Each robot has four levelling pivots in which a link hangs on an overhung pin, so 1,200 pins a year are needed. Measured inward from the outer face of the pivot's housing, two 15 mm bore taper roller bearings, clamped on the pin from its end, lie between 4.5 and 40 mm, a lip seal for a 20 mm shaft runs between 41 and 48 mm, and the link's eye, with a 22 mm bore and a recess 27.5 mm wide and 4 mm deep in its far side, spans 50 to 80 mm. In a crash the link pulls sideways with 7.8 kN at the middle of its eye, and the pin must never work loose in the eye.

The link pulls 25 mm outside the point where the 15 mm journal begins. The moment there is 7.8 x 25 = 195 N m, and the bending stress about 590 MPa. Mild steel would bend, so the pin is turned from 42CrMo4 bar at 30 HRC. The bearing and seal tracks are hardened and ground.

It has three steps. The press seat is 22.04 mm for a 22 mm eye, so it cannot creep. The seal runs on 20 mm. The journal is ground to 14.985 mm, so the bearings' inner rings slide on and can be set with shims.

A 27 x 4 mm head fills the recess in the eye and stops the pin from being pulled through. The journal ends 0.5 mm short of the outer bearing's face, so that the washer under the M6 end screw clamps the bearing and not the pin.

CAD program (FreeCAD, mm):

```python
"""Link pin, drawn with its head down. The cap face, at z = 0, is the outer face of the pivot's housing; depths inward from it are negative z."""

import math
import FreeCAD as App
import Part
from FreeCAD import Vector

EYE_WIDTH = 30
LINK_GAP = 2

BOSS_LENGTH = 48
LINK_PIVOT = {"bore": 15, "width": 11.75, "length": BOSS_LENGTH, "seal": (20, 40, 7), "spigot": 4, "end_screw": 6}  # 30202
PRESS = 0.04
CONE_SLIP = 0.015  # off the journals, so that the cones slide on, though their bores are up to 0.012 under size
PIN_SEAT, PIN_HEAD = 22, (27, 4)
METRIC = {6: 1}  # pitch
DRILL_POINT = 140


def spun(points):
    """A section (radius, z) turned about Z."""
    corners = [Vector(r, 0, z) for r, z in points]
    face = Part.Face(Part.makePolygon(corners + corners[:1]))
    return face.revolve(Vector(0, 0, 0), Vector(0, 0, 1), 360)


def section(outside, chamfer):
    """A turned section from steps (diameter, z from, z to) listed upward; every outer corner is chamfered."""
    d, bottom, _ = outside[0]
    points = [(0, bottom), (d / 2 - chamfer, bottom), (d / 2, bottom + chamfer)]
    for i, (d, low, high) in enumerate(outside):
        if i:
            points.append((d / 2, low))
        points += [(d / 2, high - chamfer), (d / 2 - chamfer, high)]
    points.append((0, outside[-1][2]))
    return points


def tapped(level, d, thread):
    """The tool for a tapped hole, down from the face at "level"."""
    pitch = METRIC[d]
    r, core = d / 2, (d - pitch) / 2
    depth = thread + math.ceil(2 * pitch)
    point = core / math.tan(math.radians(DRILL_POINT / 2))
    hole = spun([(0, 0.8), (r, 0.8), (r, -thread), (core, -thread), (core, -depth), (0, -depth - point)])
    return hole.translated(Vector(0, 0, level))


def end_thread(pivot, level):
    return tapped(level, pivot["end_screw"], 2 * pivot["end_screw"] + 4)


def seats(pivot):
    """The levels of the inner and the outer cup's back, under a cap face at 0."""
    return pivot["seal"][2] + 1 + pivot["width"] - pivot["length"], -pivot["spigot"] - 0.5 - pivot["width"]


def journal(pivot, face):
    """Where a pivot's journal begins and ends, under a cap face at that level."""
    inner, outer = seats(pivot)
    return face + inner - pivot["width"], face + outer + pivot["width"] - 0.5


def link_pin_seats():
    """Drawn under the cap face at z = 0: press seat, seal track, journal."""
    eye, (start, end) = -BOSS_LENGTH - LINK_GAP, journal(LINK_PIVOT, 0)
    return [
        (PIN_SEAT + PRESS, eye - EYE_WIDTH + PIN_HEAD[1], eye),
        (LINK_PIVOT["seal"][0], eye, start),
        (LINK_PIVOT["bore"] - CONE_SLIP, start, end),
    ]


def link_pin_section():
    head = link_pin_seats()[0][1]
    return section([(PIN_HEAD[0], head - PIN_HEAD[1], head), *link_pin_seats()], chamfer=0.4)


def link_pin_holes():
    return end_thread(LINK_PIVOT, journal(LINK_PIVOT, 0)[1])


points = link_pin_section()
holes = link_pin_holes()

result = spun(points).cut(holes)
Part.show(result)
```
